- Supports the tread of an unpressurised rubber tyre on a small rover; 1,000 tyres a year.
- Datum: the wheel's axis and the tyre's middle plane.
- Rim: a cylindrical seat, 56 mm in diameter, between lips of 60 mm.
- Tyre: 77.8 mm inside diameter at the middle plane, curving down to 76.2 mm at 10 mm either side. Its two beads leave 20.8 mm between them on the seat.
- Load: up to 20 N on one tyre, rolling, with sideways scrubbing whenever the rover turns.
- Dry floors and swept yards, with the odd damp patch.
- It goes in before the rim, which is then pushed through it.

The space is a ring, and the filling must give way as the rim's 60 mm lip passes through. Closed-cell foam does that and does not soak up water.

Each ring is 10 mm thick. Two make 20 mm and sit between the beads with 0.4 mm to spare at each side, so they cannot hold a bead off its seat. One 20 mm ring would fill the same space, but thick foam bulges under a cutting rule and comes out with a hollow edge.

The bore is 56 mm, so the foam rests on the rim's seat. The outside is 77 mm: 0.4 mm short of the tread at the middle plane, and pressed 0.4 mm into it at the outer edges, where the tyre curves in. A straight edge is therefore enough.

A steel-rule die cuts bore and outside in one stroke, so they stay concentric. How far the foam sinks under 20 N is still to be tested.

The model, in build123d:

```python
"""Foam insert. Two of these rings lie side by side in each tyre."""

from build123d import *

BEAD_D = 56
FOAM_D = 77
FOAM_T = 10

with BuildPart() as foam:
    with BuildSketch():
        Circle(FOAM_D / 2)
        Circle(BEAD_D / 2, mode=Mode.SUBTRACT)
    extrude(amount=FOAM_T)

result = foam.part
```
